Whoever stands beside the robot should see its state from any side, by a glowing line round the top of its hand grip. Small lamps sit on a board inside the grip. The line rests on the grip's open rim, which isn't flat: it follows a cylinder of 150 mm radius lying across the grip, so it climbs nearly 6 mm toward two opposite sides. The rim's inside is Ø72.8 mm at its lowest place, and its outside about Ø77 mm. Above comes a domed lid of Ø76 mm, which flares to Ø78 mm at the lowest places of its edge. That edge follows the same wave 3.5 mm higher and carries a sponge strip, 1.8 mm high, to be squeezed to about 1.2 mm. Hands, knocks and coolant splash reach it. Plan for 800 a year.

The part must pass light and survive knocks and coolant, so I mould it in transparent polyamide 12, tinted light blue. Polycarbonate passes light and is tough too, but alkaline, water-mixed coolants craze it and make it brittle.

It is a ring whose underside and top follow the same wave, 3.5 mm apart, so it sits evenly on the grip and meets the lid all round. The wave bends in one direction only and has no undercut, which lets a plain two-part mould open along the axis. The side faces are tapered for that.

The ring reaches from about Ø72 to Ø83 mm. Light from the lamps enters at the inner face and leaves at the outer one. At the two low places the ring stands nearly 3 mm out from the grip, where hands take hold. Sharp outer edges would dig into them, so both are rounded by 0.5 mm. The mould's halves meet where the lower rounding ends, at the ring's widest line.

Along the inside of the top, out to Ø78.6 mm, a rebate 1.2 mm deep holds the lid's sponge strip at its squeezed height. The 2 mm lip left outside the rebate ends level with the lid's edge and hides the strip. The ring is glued to the grip, which closes that joint against splash. The wave centres it in one direction only; in the other nothing does, and there the lid's edge clears the rebate's wall by just 0.3 mm. So a jig centres the ring on the grip within 0.1 mm while the glue sets. The lid's pegs let it shift by another 0.1 mm on the grip, which leaves at least 0.1 mm.

The part in CadQuery (millimetres):

```python
"""Light rim, of transparent polyamide 12. z = 0 lies on the grip's axis, 90 mm below the lowest line of the grip's rim; +z points to the lid."""

import cadquery as cq

COVER_GAP = 1.2
GRIP_RIM = 90
SADDLE_R = 150
LIGHT_H = 3.5
LIGHT_D = (71, 83)
LIGHT_ROUND = 0.5  # of the outer edges, where hands take hold
TOP_D = 76
TOP_PEAK = 102.5


def saddle(z):
    """All above the grip's wavy rim, whose lowest line lies at z."""
    return cq.Workplane("XZ", origin=(0, 0, z + SADDLE_R)).circle(SADDLE_R).extrude(70, both=True)


LIGHT_TOP, LIGHT_LIP = GRIP_RIM + LIGHT_H, TOP_D + 2.6
LIGHT_SECTION = [(LIGHT_D[0] / 2 + 0.4, GRIP_RIM - 1), (LIGHT_D[1] / 2, GRIP_RIM - 1), (LIGHT_D[1] / 2 - 0.4, TOP_PEAK), (LIGHT_D[0] / 2 + 0.8, TOP_PEAK)]


def over_light_rim():
    """All above the light rim, with the rebate in which the top's seal lies.."""
    return (
        cq.Workplane("XY", origin=(0, 0, GRIP_RIM))
        .circle(LIGHT_LIP / 2)
        .extrude(TOP_PEAK - GRIP_RIM)
        .intersect(saddle(LIGHT_TOP - COVER_GAP))
        .union(saddle(LIGHT_TOP))
    )


rim = (
    cq.Workplane("XZ")
    .polyline(LIGHT_SECTION)
    .close()
    .revolve(360, (0, 0, 0), (0, 1, 0))
    .intersect(saddle(GRIP_RIM))
    .cut(over_light_rim())
)
outer_face = rim.faces("%CONE").sort(lambda face: face.Area()).last()
result = outer_face.edges("not %LINE").fillet(LIGHT_ROUND)  # its one straight edge is only the cone's seam
```
